This is the front cover of a delivery robot's upright column. Inside stands an aluminium spine whose flat front face, 136 mm wide, is the datum; it has 4.5 mm through holes 60 mm to each side of the middle, at 395, 490, 700, 880, 918 and 958 mm above the floor, reachable from behind. The rear covers meet this one in a plane 15 mm behind the datum, where the column is 200 mm wide at its foot, 178 mm from 510 mm up and 184 mm near the top. The foot meets the base's rim at 370 mm, which reaches 25.5 mm ahead of the datum. The screen's flat back closes the top: it slopes down forward at 40 degrees and crosses the datum 995.5 mm up. A camera 62 mm wide hangs 24 mm below that plane and looks out in front. Guests see and brush against the cover; 4,000 a year.

Guests face this side, so it should show no screws. At 4,000 a year a large moulding pays: ABS, 3 mm thick, painted.

It is an open shell that parts along the column's widest line, with draft on its sides, so it leaves the mould straight forward. The front bulges, which stiffens a wall over 600 mm tall.

Twelve bosses, 8 mm at the tip, reach back to the spine's front face opposite its holes. Tapping screws of 4.2 mm come through from behind, pull the bosses against the metal and stay hidden. The cover's position so follows the spine and not its neighbours.

In round holes the screws would bind or miss. The lowest and the highest bosses lie 563 mm apart. Over that length ABS and aluminium part by about 0.7 mm in 20 degrees of warming, and mouldings vary by some 0.5 mm either way, but a 4.2 mm screw in a 4.5 mm hole has only 0.15 mm of play each way. So the spine's designer is asked to make its holes upright slots of 4.5 x 6 mm, except the pair at 700 mm, which sets the height. The farthest bosses, 305 mm from that pair, shift by about 0.4 mm with warmth and 0.3 mm with the moulding, 0.7 mm in all; the slots give 0.9 mm each way. The rear covers' designers are asked for the same slots for the same screws, save the pairs at 700 and 918 mm, which set those covers' height.

The bosses' walls reach 2.7 mm at the root, on a 3 mm face, where 1.8 mm (60 %) is the usual limit. Thinner ones could split round a 4.2 mm screw, but on a plain face these would make a spot 3.5 mm thick, and sink marks would be likely to show through the paint. So a groove 1 mm deep and 2 mm wide runs round each root in the face's inside, and the cored hole goes as deep. That leaves 2 mm of face there, and the thickest spot is about 3 mm, like the face itself.

Seam edges stop 0.25 mm short of the joint's middle. The top is cut to the 40 degree plane with a 0.4 mm gap under the screen's back, and a notch 63 mm wide leaves the camera 0.5 mm on each side and an open view.

The model, in CadQuery:

```python
"""Column front. x points forward, y left and z up from the floor; the datum, the spine's front face, lies at x = 183."""

import math
import cadquery as cq

SIDES = (1, -1)  # left, right
WALL = 3
SEAM = 0.25  # each cover keeps this far from a seam's middle
LEAN = 0.8  # draft, in degrees, of covers that part along their widest line
PILOT = 3.3  # for 4.2 tapping screws
GROOVE, GROOVE_D = 1, 13  # round each boss's root, against sink marks: depth in the face; outer diameter, measured at the datum
SPINE_X = (147, 183)
STEREO = (20, 62, 20)
COLUMN_SEAM = 370
NECK_SEAM = 900
FOOT = (134, 208.5, 100)  # rear, front, half
PART_X = 168  # seam between the front and the rear covers
N_REAR, N_FRONT = 3, 2.4
COLUMN_ROWS = [(362, 133.6, 208.9, 101.6), (COLUMN_SEAM, *FOOT), (405, 135.2, 207.3, 94.6), (450, 135.8, 206.4, 90.8), (510, 136, 206, 89), (640, 136, 206, 89), (770, 136, 206, 89), (NECK_SEAM, 136, 206, 89), (970, 136, 206, 90.8), (1016, 136, 206, 92)]  # z, rear, front, half
COVER_Y, COVER_SCREWS_Z, NECK_SCREWS_Z = 60, (395, 490, 700, 880), (918, 958)
TILT = 40
HEAD_AT = cq.Plane(cq.Location(cq.Vector(162.4, 0, 1052), cq.Vector(0, 1, 0), TILT))
HEAD_BACK = -30
PLATE_T = 4


def arc(z, tip, half, n):
    """Half an oval, from its widest place round the tip and back; LEAN draws both sides in."""
    deep = tip - PART_X
    narrow = math.tan(math.radians(LEAN)) * abs(deep)
    fine = []
    for k in range(401):
        t = k * math.pi / 400
        rise = math.sin(t) ** (2 / n) if 0 < k < 400 else 0
        fine.append((PART_X + deep * rise, (half - narrow * rise) * math.copysign(abs(math.cos(t)) ** (2 / n), math.cos(t))))
    run = [0]
    for a, b in zip(fine, fine[1:]):
        run.append(run[-1] + math.dist(a, b))
    spots = [run[-1] * (k / 16 - 0.4 * math.sin(k * math.pi / 8) / (2 * math.pi)) for k in range(1, 16)]
    points = [fine[0]]
    for s in spots:
        i = max(k for k, r in enumerate(run) if r <= s)
        share = (s - run[i]) / (run[i + 1] - run[i])
        points.append([a + (b - a) * share for a, b in zip(fine[i], fine[i + 1])])
    points.append(fine[-1])
    ways = [cq.Vector(way * deep, -narrow, 0).normalized() * spots[0] for way in (1, -1)]
    return cq.Edge.makeSpline([cq.Vector(x, y, z) for x, y in points], tangents=ways, parameters=list(range(17)), scale=False)


def oval(z, rear, front, half):
    """A plan's outline at height z."""
    return cq.Wire.assembleEdges([arc(z, rear, half, N_REAR), arc(z, front, half, N_FRONT)])


def eased(rows, steps):
    """More rows, on curves that pass through the given ones and never overshoot them."""
    spans = [math.hypot(b[0] - a[0], b[1] - a[1]) for a, b in zip(rows, rows[1:])]
    rates = [[(v - u) / h for u, v in zip(a, b)] for a, b, h in zip(rows, rows[1:], spans)]
    slopes = [rates[0], *([2 * p * q / (p + q) if p * q > 0 else 0 for p, q in zip(a, b)] for a, b in zip(rates, rates[1:])), rates[-1]]
    out = []
    for k, h in enumerate(spans):
        for i in range(steps):
            t = i / steps
            out.append([
                (1 + 2 * t) * (1 - t) ** 2 * a + t * (1 - t) ** 2 * h * p + t * t * (3 - 2 * t) * b + t * t * (t - 1) * h * q
                for a, b, p, q in zip(rows[k], rows[k + 1], slopes[k], slopes[k + 1])
            ])
    return out + [list(rows[-1])]


def column_form(wall=0.0):
    """The smooth body through the column's rows, or with a wall the room that a ball of that radius leaves inside it."""
    fine, outlines = eased(COLUMN_ROWS, 120), []
    for k in range(0, len(fine), 60):
        a, b = fine[max(k - 1, 0)], fine[min(k + 1, len(fine) - 1)]
        z = fine[k][0] - wall * (b[1] - a[1]) / math.hypot(b[0] - a[0], b[1] - a[1])
        near = [(row, math.sqrt(max(wall**2 - (row[0] - z) ** 2, 0))) for row in fine if abs(row[0] - z) <= wall + 1e-9]
        outlines.append(oval(z, max(row[1] + r for row, r in near), min(row[2] - r for row, r in near), min(row[3] - r for row, r in near)))
    return cq.Workplane(obj=cq.Solid.makeLoft(outlines))


seats = [(SPINE_X[1], side * COVER_Y, z) for z in (*COVER_SCREWS_Z, *NECK_SCREWS_Z) for side in SIDES]


def pillars(length, d, draft):
    """Round bosses or holes of diameter d at the seats, which widen forward by the draft."""
    end = d / 2 + length * math.tan(math.radians(draft))
    cones = [cq.Solid.makeCone(d / 2, end, length, cq.Vector(*at), cq.Vector(1, 0, 0)) for at in seats]
    return cq.Workplane(obj=cq.Compound.makeCompound(cones))


# All that lies beyond the flat of the head's back
over_head_plane = cq.Workplane(HEAD_AT).workplane(offset=HEAD_BACK - 0.4).rect(1200, 1200).extrude(300 - HEAD_BACK + 0.4)

chin_depth = PLATE_T + STEREO[2] + 0.5 - HEAD_BACK
chin_notch = cq.Workplane(HEAD_AT).workplane(offset=-chin_depth).center(100, 0).rect(100, STEREO[1] + 1).extrude(chin_depth)

front_space = cq.Workplane(origin=(PART_X + SEAM, -600, COLUMN_SEAM + SEAM)).box(
    300 - PART_X - SEAM, 1200, 1100 - COLUMN_SEAM - SEAM, centered=False
)
groove_room = column_form(WALL - GROOVE)

result = (
    column_form()
    .cut(column_form(WALL))
    .intersect(front_space)
    .cut(pillars(30, GROOVE_D, -1).intersect(groove_room))  # narrows forward, so that the core comes out; the boss then fills its middle
    .union(pillars(30, 8, 1).intersect(column_form(WALL / 2)))
    .cut(pillars(22, PILOT + 0.08, -0.6).intersect(groove_room))  # the cored holes for tapping screws narrow with depth
    .cut(over_head_plane)
    .cut(chin_notch)
)
```
